Between a drive wheel and its ball bearing there is a 7 mm gap on the axle. Fill it, so that the wheel's M6 nut clamps wheel, spacer and the bearing's inner ring into one stack.

Take the bearing's outer face as zero, counting toward the wheel. The inner ring is 10 mm in bore and 13.8 outside. A circlip lies on the bearing from 0 to 1 mm, and its lugs leave a 14.7 mm opening. The fixed housing, 28 mm outside, ends at 3 mm. The wheel's hub face is at 7 mm; it is polypropylene, 22 mm across, with a drive slot 17 mm long across its 10 mm bore. The axle is 9.95 mm here.

The spacer turns with the axle at 46 rpm and must touch nothing that stands still. Twenty a year, for dry indoor use.

Two different faces have to be met, so this is a stepped ring. It is turned from 6061 aluminium bar.

The bearing end is a nose 12 mm in diameter and 4 mm long. It presses only on the inner ring, 13.8 mm across, and passes the circlip's lugs with 1.3 mm to spare.

The wheel end is 18 mm in diameter and 3 mm thick. A 12 mm face would offer the hub only 35 mm², less what the slot takes away. At 18 mm it offers 176 mm², and its rim reaches past the ends of the 17 mm slot. This rim starts 4 mm from the bearing, 1 mm clear of the fixed housing.

The bore is 10 mm and slides over the 9.95 mm axle. The 7 mm length fills the gap, so the nut's force, once through the plastic hub, goes through metal to the inner ring.

The model, in CadQuery:

```python
"""Wheel spacer."""

import cadquery as cq

BEARING_W = 6
BEARING_AT = 24
WHEEL_AT = 37
SPACER_NOSE_D, SPACER_D, SPACER_BORE, SPACER_NOSE, SPACER_L = 12, 18, 10, 4, WHEEL_AT - BEARING_AT - BEARING_W

spacer = (
    cq.Workplane("XY")
    .circle(SPACER_NOSE_D / 2)
    .extrude(SPACER_NOSE)
    .faces(">Z")
    .workplane()
    .circle(SPACER_D / 2)
    .extrude(SPACER_L - SPACER_NOSE)
    .faces(">Z")
    .workplane()
    .hole(SPACER_BORE)
)

result = spacer
```
